Needed: 6,000 a year of the inboard half of a small robot car's gearbox. It carries the shaft's free end and the first gears. Datum: output axis on the joint face, x toward the motor, depth measured away from the wheel.

- Shaft: 5.4 mm at the joint, 5.2 at depth 9.5, passing through; 200 rpm.
- Loose gear on the shaft: 19.4 mm across, back at depth 0.8.
- Gear pin: 2 mm, at x = 11.5, ending at depth 8.4. A 16.6 mm crown gear turns on it, back at depth 4.4. The motor's pinion pushes the crown deeper with up to 1 N, about 7.7 mm from the pin toward the motor.
- Other half: slots 1.9 x 1.6, 2.6 deep, at (-8.5, ±8.5), pointing at the pin; 2 mm tapping screws reach 4.5 deep at (23.3, ±5.6).
- Motor: 20 mm round, flats 15 apart, front at x = 26.6; a clip hooks on at x = 31.
- M3 bolts at (20, ±8.75) end at depth 14. Their 5.5 mm nuts can't be held with a spanner.

The gears set most depths here. I mould it in ABS, with a 1.2 mm wall and draft along one direction, so the tool needs no slides.

An 8 mm boss rises to depth 0.9 and gives the shaft a bore 8.6 mm long, tapered like the shaft. Its end also stops the loose gear, with 0.1 mm of play. The crown gear reaches within 3.2 mm of the shaft axis and would hit the boss, so the boss is cut open on that side.

The crown runs on a seat round the pin with 0.05 mm of play. Its rim would still tilt away from the motor's pinion, so a 1.6 mm post backs it 7.2 mm from the pin.

Two tapered pegs enter the other half's slots. Each has a cored hole behind it, so that the thick column doesn't sink. The screws cut into 1.6 mm holes. On the outside, hexagonal traps 2 mm high keep the bolts' nuts from turning.

The part in CadQuery (millimetres):

```python
"""Inner case. Lies face down in the gearbox, so that its z is the gears' -z."""

import math
import cadquery as cq

M3_CLEAR = 3.4
NUTS = {2: (4.0, 1.6, 2.2), 3: (5.5, 2.4, 4.0)}  # ISO 10511: across flats, height of the hexagon, height with the insert
CASE_W, CASE_HALF, CASE_WALL, CASE_END, CASE_NOSE_R = 22.5, 9.5, 1.2, 26.5, 5
CEILING = CASE_HALF - CASE_WALL
INNER_CORNER = 0.6
DRAFT, FINE_DRAFT = 1, 0.55  # on walls, and on shafts, bores and ribs
CRADLE_END, CRADLE_FLAT = 38, 8.5
CASE_BOLTS = [(20, -8.75), (20, 8.75)]
CASE_SCREWS = [(23.3, -5.6), (23.3, 5.6)]
CASE_PEGS = [(-8.5, -8.5), (-8.5, 8.5)]
PEG_CORING_D, PEG_CORING_L = 1.8, 5.3  # behind each peg, against sink
CASE_CORINGS = [(23.9, -8.9), (23.9, 8.9)]
NUT_TRAP, NUT_TRAP_Y, NUT_TRAP_H = (9.6, 6.4), 7, 2
TAB_L, TAB_W, TAB_HALF = 5, 5, 1.3
LUG_X, LUG_L, LUG_W, LUG_H = 31, 2.5, 5.6, 0.85
SHAFT_D = 5.5
BEARING_PLAY = 0.2
PIN_X = 11.5
PIN_D = 2
PIN_Z = -8.4
PIN_SEAT = PIN_D + 0.04
CROWN_Z = (-4.4, -2.8, -1.75, 2.9)  # back, tooth root, tooth tip, end of its pinion, which keeps the upper gear off the motor's
CROWN_PLAY, CROWN_REST_X, CROWN_REST_D = 0.05, 7.2, 1.6  # a post backs the crown under the motor's pinion
LOOSE_Z = (-0.8, 2.2, 4.4)  # back, step, end of its pinion
OUTPUT_Z = (4.5, 8, 8.2)  # the wheel's faces, its thrust collar
END_PLAY = 0.1
MOTOR_D = 20
MOTOR_FLATS = 15
MOTOR_BOSS = 6


def lean(height, degrees=DRAFT):
    """How far a drafted wall of that height leans."""
    return height * math.tan(math.radians(degrees))


def cones(points, bottom_r, top_r, height, z=0):
    """Upright cones that stand at z on the given points."""
    cone = cq.Solid.makeCone(bottom_r, top_r, height)
    return (
        cq.Workplane(origin=(0, 0, z))
        .pushPoints(points)
        .eachpoint(lambda loc: cone.moved(loc), True)
    )


def shaft_d(z):
    """The output shaft thins by its draft both ways from its gear."""
    return SHAFT_D - 2 * lean(max(z - OUTPUT_Z[2], OUTPUT_Z[0] - z, 0), FINE_DRAFT)


def case_outline(inset=0.0):
    return (
        cq.Sketch()
        .push([((CASE_END - CASE_W / 2) / 2, 0)])
        .rect(CASE_W / 2 + CASE_END - 2 * inset, CASE_W - 2 * inset)
        .reset()
        .vertices("<X")
        .fillet(CASE_NOSE_R - inset)
        .reset()
    )


def gear_room(corner):
    """The hollow of a case half, between the columns that carry pegs, bolts and screws."""
    room = (
        cq.Workplane()
        .placeSketch(case_outline(CASE_WALL))
        .extrude(CEILING, taper=DRAFT)
        .faces(">Z")
        .edges()
        .fillet(corner)
    )
    for places, radius in ((CASE_PEGS, 1.9), (CASE_BOLTS, 2.6), (CASE_SCREWS, 2.7), (CASE_CORINGS, 2.4)):
        room = room.cut(cones(places, radius, radius + lean(CEILING), CEILING))
    return room


def cradle_block(start, end, diameter, flat):
    """Half of the motor's flatted round, with draft on both ends."""
    slope = lean(flat, FINE_DRAFT)
    return (
        cq.Workplane("XZ")
        .polyline([(start, 0), (end, 0), (end - slope, flat), (start + slope, flat)])
        .close()
        .extrude(diameter, both=True)
        .intersect(cq.Workplane("YZ").circle(diameter / 2).extrude(end + 1))
    )


def motor_pocket(end=CRADLE_END + 1):
    return cradle_block(CASE_END, end, MOTOR_D + 0.1, MOTOR_FLATS / 2 + 0.05)


def case_half(corner):
    """What both halves share; z = 0 is the joint face."""
    half = (
        cq.Workplane()
        .placeSketch(case_outline())
        .extrude(CASE_HALF, taper=DRAFT)
        .faces(">Z")
        .edges()
        .fillet(0.8)
        .union(cradle_block(CASE_END - 0.8, CRADLE_END, CASE_W - 0.3, CRADLE_FLAT))
        .cut(gear_room(corner))
        .cut(motor_pocket())
    )
    boss_hole = (
        cq.Workplane("YZ", origin=(CASE_END, 0, 0))
        .circle(MOTOR_BOSS / 2 + 0.05)
        .extrude(CASE_WALL + 0.3, both=True)
    )
    tab_outline = (
        cq.Sketch()
        .rect(TAB_L + 1, TAB_W)
        .vertices()
        .fillet(0.5)
        .reset()
        .push([(-0.3, 0)])
        .circle(1.3, mode="s")
        .reset()
    )
    tab = (
        cq.Workplane(origin=(-CASE_W / 2 - TAB_L / 2 + 0.5, 0, 0))
        .placeSketch(tab_outline)
        .extrude(TAB_HALF)
    )
    lug = (  # the strap's lug, with its lead-in
        cq.Workplane("XZ", origin=(LUG_X, 0, CRADLE_FLAT))
        .polyline([(0, 0), (LUG_L, 0), (0.8, LUG_H), (0, LUG_H)])
        .close()
        .extrude(LUG_W / 2, both=True)
    )
    return (
        half.cut(boss_hole)
        .union(tab)
        .union(lug)
        .cut(cones(CASE_BOLTS, M3_CLEAR / 2, M3_CLEAR / 2 - 0.1, CASE_HALF))
        .cut(cones(CASE_CORINGS, 1.15, 1.05, 6.5))
    )


crown_seat, loose_seat = CROWN_PLAY - CROWN_Z[0], END_PLAY - LOOSE_Z[0]
case = case_half(INNER_CORNER)
case = case.union(cones([(0, 0)], 4, 4 + lean(CEILING - loose_seat), CEILING - loose_seat, loose_seat))
case = case.cut(  # the bearing boss opens toward the crown gear
    cq.Workplane(origin=(3.2, 0, loose_seat))
    .rect(3.2, 10)
    .extrude(crown_seat + 0.4 - loose_seat, taper=DRAFT)
)
for x, radius in ((PIN_X, 2.2), (PIN_X + CROWN_REST_X, CROWN_REST_D / 2)):
    case = case.union(
        cones([(x, 0)], radius, radius + lean(CEILING - crown_seat), CEILING - crown_seat, crown_seat)
    )
case = case.cut(
    cones([(0, 0)], (shaft_d(0) + BEARING_PLAY) / 2, (shaft_d(-CASE_HALF) + BEARING_PLAY) / 2, CASE_HALF)
)
case = case.cut(cq.Workplane().center(PIN_X, 0).circle(PIN_SEAT / 2).extrude(-PIN_Z))
case = case.cut(cq.Workplane().pushPoints(CASE_SCREWS).circle(0.8).extrude(6))
case = case.union(cones(CASE_PEGS, 0.65, 0.77, 2, -2))
case = case.cut(
    cones(
        CASE_PEGS,
        PEG_CORING_D / 2 - lean(PEG_CORING_L),
        PEG_CORING_D / 2,
        PEG_CORING_L,
        CASE_HALF - PEG_CORING_L,
    )
)
case = case.union(  # traps that keep the two nuts from turning
    cq.Workplane(origin=(0, 0, CASE_HALF))
    .pushPoints([(x, math.copysign(NUT_TRAP_Y, y)) for x, y in CASE_BOLTS])
    .placeSketch(cq.Sketch().rect(*NUT_TRAP).vertices().fillet(0.8).reset())
    .extrude(NUT_TRAP_H, taper=DRAFT)
)
nut_flat_r = NUTS[3][0] / 2 + 0.1 + lean(NUT_TRAP_H)
case = case.cut(
    cq.Workplane("YX", origin=(0, 0, CASE_HALF + NUT_TRAP_H))  # looks down, with x along the case's y
    .pushPoints([(y, x) for x, y in CASE_BOLTS])
    .polygon(6, 2 * nut_flat_r / math.cos(math.radians(30)))
    .extrude(NUT_TRAP_H, taper=DRAFT)
)

result = case
```
